An air motor's ring-shaped chamber needs a fixed wall. Two identical pieces, one turned over, form it and hold a rubber blade 1.5 thick between them. Datum: shaft axis, with the blade's mid-plane at 0° and z 0 at mid height.

The chamber is Ø21.5 × 13 with R1.5 corners; a Ø10 hub turns inside it. Both end walls have blind holes on radius 7.5, 1.8 deep: Ø3.5 at 55° and Ø2.5 at 105°. Air enters through a Ø1.2 hole on the same radius, at 25° in one wall, and must stay open whichever way up the piece lies.

One of the two also stops the rubber-covered vane, when its centreline is at 134°, and there takes its push of 47 N on radius 7.5. The vane is 3.2 thick there, with R2.65 at its root on Ø11.7. Air presses the blade on the piece with 45 N. Greased, 0 to 60 °C. We need 4,000 a year.

At 4,000 a year, pieces with pegs, a curve and notches are best injection moulded. I choose acetal: it is tough, slides well and keeps its size. The mould parts at mid height, with 1° of draft each way.

At mid height, a cheek 1.65 mm thick backs the blade, 0.25 clear of hub and bore, and the slot between the two cheeks is 1.7 wide. The draft opens these gaps a little toward the ends. From the cheek a curved wing, 3 mm thick, runs round to the vane, fills dead volume and ends in the vane's own outline, so the rubber lands on a matching face. A notch 1.3 deep at both ends keeps the air hole open either way up.

The 45 N acts about 3.6 mm from the main pegs, and the tail pegs 6.2 mm away hold the twist. Main pegs then take about 35 N each and tail pegs 13. At the end of its swing the vane adds its 47 N, but twists the piece the other way: 47 × 6.1 − 45 × 3.6 = 125 N mm is left, so tail pegs take 10 N each and main pegs about 33. The main pegs are Ø3.36 on a Ø4.3 boss. With the load 1.5 mm out, they see 35 × 1.5 / 3.7 = 14 MPa. The thinner tail pegs, Ø2.36, see 13 × 1.5 / 1.3 = 15 MPa.

CAD program (FreeCAD, mm):

```python
"""Stopper. One half of the chamber's fixed wall: a cheek along +X that backs the seal, and a wing that ends the vane's swing. Turned over, it is the other half."""

from math import asin, cos, degrees, radians, sin, tan
import FreeCAD as App
import Part
from FreeCAD import Vector

SWING = 90  # of the vane
LEAD = 0.3  # lead-in chamfer
CHAMBER_D, CHAMBER_H, CHAMBER_CORNER = 21.5, 13, 1.5
HUB_D = 10
VANE_T = 1.5
VANE_FILLET = 3.5
SHEATH_T = 0.85
STOPPER_SWING = SWING + 2  # between the two wings: 2 more than the vane's, so that it meets only one of them
POST_W, POST_SLOT, POST_PLAY, DRAFT = 5, 1.7, 0.25, 1
WING_R, WING_T, WING_H = 7.5, 3, CHAMBER_H - 2 * POST_PLAY
WING_ROOT = 0.4  # radius
AIRWAY_W, AIRWAY_DEPTH, AIRWAY_CORNER = 7.8, 1.3, 0.5  # notch at each end of the wing; its width runs across both pieces
PEG_SPREADS, PEG_HOLES, PEG_ROOTS = (55, 105), (3.5, 2.5), (0.3, 0.2)  # main pegs, which take most of the air's load on the cheek, and tail pegs
PEG_BOSS_D = 4.3  # carries the main pegs
PEG_H = 1.8
PEG_PLAY = 0.14

Z = Vector(0, 0, 1)
top = WING_H / 2  # the upper half is built, then mirrored
inset = top * tan(radians(DRAFT))  # of the drafted walls, at the top


def polar(radius, angle, z=0):
    return Vector(radius * cos(radians(angle)), radius * sin(radians(angle)), z)


def drafted_ring(outer, inner):
    """Upper half of a ring whose walls lean into it."""
    return Part.makeCone(outer, outer - inset, top).cut(Part.makeCone(inner, inner + inset, top))


def wing_bounds(inset, z):
    """Outline that ends the wing: at one end inside the cheek, at the other along the sheathed vane and the fillet of its root."""
    hub = HUB_D / 2 + SHEATH_T
    side = VANE_T / 2 + SHEATH_T
    root = VANE_FILLET - SHEATH_T
    lean = degrees(asin((side + root) / (hub + root)))
    centre = polar(hub + root, end - lean, z)
    at_vane, at_hub = end + 90, end - lean + 180
    p1 = centre + polar(root - inset, at_hub)
    p2 = centre + polar(root - inset, (at_hub + at_vane) / 2)
    p3 = centre + polar(root - inset, at_vane)
    y = (POST_SLOT + POST_W) / 4
    points = [
        p3,
        p3 + polar(CHAMBER_D, end),
        Vector(CHAMBER_D, CHAMBER_D, z),
        Vector(CHAMBER_D, y, z),
        Vector(0, y, z),
        p1,
    ]
    edges = [Part.Arc(p1, p2, p3).toShape()]
    edges += [Part.LineSegment(a, b).toShape() for a, b in zip(points, points[1:])]
    return Part.Wire(edges)


end = 180 - STOPPER_SWING / 2
wing = drafted_ring(WING_R + WING_T / 2, WING_R - WING_T / 2)
wing = wing.common(Part.makeLoft([wing_bounds(0, 0), wing_bounds(inset, top)], True, True))

# Boss of the main pegs
boss = polar(WING_R, PEG_SPREADS[0])
wing = wing.fuse(Part.makeCone(PEG_BOSS_D / 2, PEG_BOSS_D / 2 - inset, top, boss)).removeSplitter()
creases = [
    e for e in wing.Edges
    if e.BoundBox.ZLength > WING_T and e.CenterOfMass.distanceToLine(boss, Z) < PEG_BOSS_D / 2
]
wing = wing.makeFillet(WING_ROOT, creases)

# An airway at each end
airway = Part.makeBox(CHAMBER_D / 2, AIRWAY_W, 2 * AIRWAY_DEPTH, Vector(0, -AIRWAY_W / 2, top - AIRWAY_DEPTH))
airway = airway.makeFillet(AIRWAY_CORNER, [e for e in airway.Edges if e.BoundBox.XLength > AIRWAY_W])
wing = wing.cut(airway)

# Cheek
slab = Part.Face(Part.makePolygon([
    Vector(0, POST_SLOT / 2, 0),
    Vector(0, POST_W / 2, 0),
    Vector(0, POST_W / 2 - inset, top),
    Vector(0, POST_SLOT / 2 + inset, top),
    Vector(0, POST_SLOT / 2, 0),
])).extrude(Vector(CHAMBER_D, 0, 0))
stopper = drafted_ring(CHAMBER_D / 2 - POST_PLAY, HUB_D / 2 + POST_PLAY).common(slab)
corner = [
    e for e in stopper.Edges
    if isinstance(e.Curve, Part.Circle) and e.Curve.Radius > WING_R and e.CenterOfMass.z > WING_H / 4
]
stopper = stopper.makeFillet(CHAMBER_CORNER, corner)

# Wing
stopper = stopper.fuse(wing).removeSplitter()
creases = [
    e for e in stopper.Edges
    if e.BoundBox.ZLength > WING_T
    and e.CenterOfMass.y < POST_W / 2
    and abs(e.CenterOfMass.distanceToLine(Vector(0, 0, 0), Z) - WING_R) < WING_T / 2
]
stopper = stopper.makeFillet(WING_ROOT, creases)

# Pegs that sit in the chamber's end walls
for spread, hole, root in zip(PEG_SPREADS, PEG_HOLES, PEG_ROOTS):
    radius = (hole - PEG_PLAY) / 2
    stopper = stopper.fuse(Part.makeCylinder(radius, top + PEG_H, polar(WING_R, spread))).removeSplitter()
    foot = [
        e for e in stopper.Edges
        if isinstance(e.Curve, Part.Circle)
        and abs(e.Curve.Radius - radius) < 1e-3
        and abs(e.BoundBox.Center.z - top) < 1e-3
    ]
    stopper = stopper.makeFillet(root, foot)
stopper = stopper.makeChamfer(LEAD, [e for e in stopper.Edges if e.CenterOfMass.z > top + PEG_H - 1e-3])

result = stopper.fuse(stopper.mirror(Vector(0, 0, 0), Z)).removeSplitter()
Part.show(result)
```
